A camera in a padded transport case has a housing at its rear, 120 mm wide and 44 mm deep, whose flat underside hangs 50 mm above the case's polyethylene foam floor. Two of these supports, side by side, keep the housing from hanging free; a foam wall stands 6 mm behind it, and a flat fall from 0.5 m puts about 220 N on each. At 6,000 a year they are placed by hand.

The underside is flat and 50 mm up, so a plain block does the job: 50 x 50 x 50 mm of closed-cell polyethylene foam. Two of them make 100 mm of the housing's 120 mm width.

The housing covers 44 mm of the block's depth, so each bears on 50 x 44 = 2,200 mm². At 220 N that is 100 kPa in a fall, and the foam beneath and in the block shares the crush.

It is profile-cut from plank, with two upper edges rounded by 4 mm. The square foot is welded to the floor. With equal sides, it can hardly be placed wrongly as long as the rounded edges are up.

The part in FreeCAD (millimetres):

```python
"""Base pad, drawn lying on its side: its foot is the face at y = 0, and +Y points up in the case."""

import FreeCAD as App
import Part
from FreeCAD import Vector

PAD = 50

thick = PAD
ends = 4

pad = Part.makeBox(PAD, PAD, thick, Vector(0, 0, -thick / 2))

top_edges = [
    e
    for e in pad.Edges
    if abs(e.BoundBox.ZLength - thick) < 0.01 and abs(e.CenterOfMass.y - PAD) < 0.01
]
result = pad.makeFillet(ends, top_edges)

Part.show(result)
```
